Needed: the second-stage gear for a floor robot's gearbox, 100,000 a year. It turns freely on a fixed steel pin of 2.0 mm, at about 500 rpm in grease.

Heights are from the lower thrust boss; the upper boss is at 5.9 mm. Both are 3.8 mm across.

It is driven at 4.4 to 1 by a 10-tooth nylon pinion, 13.5 mm away, with teeth from 0.15 to 4.3 mm. Above that pinion, on the same axis, is a crown wheel 19.2 mm across that comes down to 3.05 mm.

It drives a nylon gear of 54 teeth, 16 mm away on the other side, from 3.05 to 5.75 mm. That gear's tips reach 13.85 mm from its axis.

All teeth are module 0.5 at 20 degrees. Pinions are shifted by +0.3 module and wheels by -0.3. With the motor stalled, the 54-tooth gear sees 11 N at its pitch circle.

The centre distances settle the teeth: 13.5 mm asks for a wheel of 44, and 16 mm for a pinion of 10. I mould both in one piece, so no joint has to carry the torque between them.

The wheel has to pass under the crown wheel and the 54-tooth gear, which both come down to 3.05 mm. With a 2.4 mm face its top is at 2.55 mm. That leaves 0.5 mm, and 0.2 mm if the end play of two gears adds up. The pinion fills the remaining 3.2 mm, and the whole gear is 5.6 mm high, with 0.15 mm of play at each end.

At stall, 11 N on 2.7 mm of shared face with a form factor of 0.25 gives 33 MPa, about half of acetal's yield. Acetal also suits the two nylon mates and the steel pin, on which the 2.1 mm bore runs without a bush.

A 1 mm recess on the pinion's side thins the web to 1.4 mm, closer to the rim's 1.3 mm, so that the wheel cools evenly and stays round.

The part in FreeCAD (millimetres):

```python
"""Middle gear. z = 0 is its lower face, 0.15 mm above the lower thrust boss."""

import math
import FreeCAD as App
import Part
from FreeCAD import Vector

DRAFT = 0.6
LEAD_IN = 0.3
PIN_D = 2
MODULE, PRESSURE_ANGLE, SHIFT, THINNING = 0.5, 20, 0.3, 0.04
PINION_TEETH = 10
MIDDLE_TEETH = 44
GEAR_H = 5.6
GEAR_FACE = 2.4
GEAR_WEB = 1.4
GEAR_BORE = PIN_D + 0.1


def lean(height, degrees=DRAFT):
    return abs(height) * math.tan(math.radians(degrees))


def polar(r, degrees):
    return Vector(r * math.cos(math.radians(degrees)), r * math.sin(math.radians(degrees)), 0)


def turned(*corners):
    """A solid of revolution about Z, from its (r, z) corners."""
    points = [Vector(r, 0, z) for r, z in corners]
    profile = Part.Face(Part.makePolygon(points + points[:1]))
    return profile.revolve(Vector(0, 0, 0), Vector(0, 0, 1), 360)


def bore(d, mouth, end, both=False, draft=0):
    """A hole with a lead-in at its mouth, or at both ends; with draft it is d across at half its depth."""
    step, taper = math.copysign(LEAD_IN, end - mouth), lean(end - mouth, draft) / 2
    far = [(d / 2, end - step), (d / 2 + LEAD_IN, end)] if both else [(d / 2 - taper, end)]
    return turned((0, mouth), (d / 2 + taper + LEAD_IN, mouth), (d / 2 + taper, mouth + step), *far, (0, end))


def involute(degrees):
    return math.tan(math.radians(degrees)) - math.radians(degrees)


def half_tooth(r, module, teeth, shift):
    """Half the angle, in radians, that an involute tooth fills at radius r."""
    base = module * teeth / 2 * math.cos(math.radians(PRESSURE_ANGLE))
    thick = module * (math.pi / 2 + 2 * shift * math.tan(math.radians(PRESSURE_ANGLE))) - THINNING
    return thick / (module * teeth) + involute(PRESSURE_ANGLE) - involute(math.degrees(math.acos(min(base / r, 1))))


def spline(points):
    curve = Part.BSplineCurve()
    curve.interpolate(points)
    return curve.toShape()


def spur(teeth, z0, z1):
    """A toothed disc. Wheels have a tooth on +x and pinions a gap, so that they mesh along x as drawn."""
    pinion = teeth == PINION_TEETH
    shift = SHIFT if pinion else -SHIFT
    root, tip = MODULE * (teeth / 2 + shift - 1.25), MODULE * (teeth / 2 + shift + 1)
    flank = [(r, math.degrees(half_tooth(r, MODULE, teeth, shift))) for r in (root + (tip - root) * k / 4 for k in range(5))]
    pitch, edges = 360 / teeth, []
    for k in range(teeth):
        middle = (k + pinion / 2) * pitch
        rise, fall = ([polar(r, middle + side * half) for r, half in flank] for side in (-1, 1))
        edges += [spline(rise), Part.Arc(rise[-1], polar(tip, middle), fall[-1]).toShape(), spline(fall[::-1]),
                  Part.Arc(fall[0], polar(root, middle + pitch / 2), polar(root, middle + pitch - flank[0][1])).toShape()]
    return Part.Face(Part.Wire(edges)).extrude(Vector(0, 0, z1 - z0)).translated(Vector(0, 0, z0))


def web_recess(teeth, hub_d, face, floor):
    rim = MODULE * (teeth / 2 - SHIFT - 1.25) - 1.3
    return turned((hub_d / 2, face), (hub_d / 2, floor), (rim - 0.3, floor), (rim, face))


gear = spur(MIDDLE_TEETH, 0, GEAR_FACE)
gear = gear.cut(web_recess(MIDDLE_TEETH, 7, GEAR_FACE, GEAR_WEB))
gear = gear.fuse(spur(PINION_TEETH, GEAR_FACE, GEAR_H)).removeSplitter()
gear = gear.cut(bore(GEAR_BORE, 0, GEAR_H, both=True))

result = gear
Part.show(result)
```
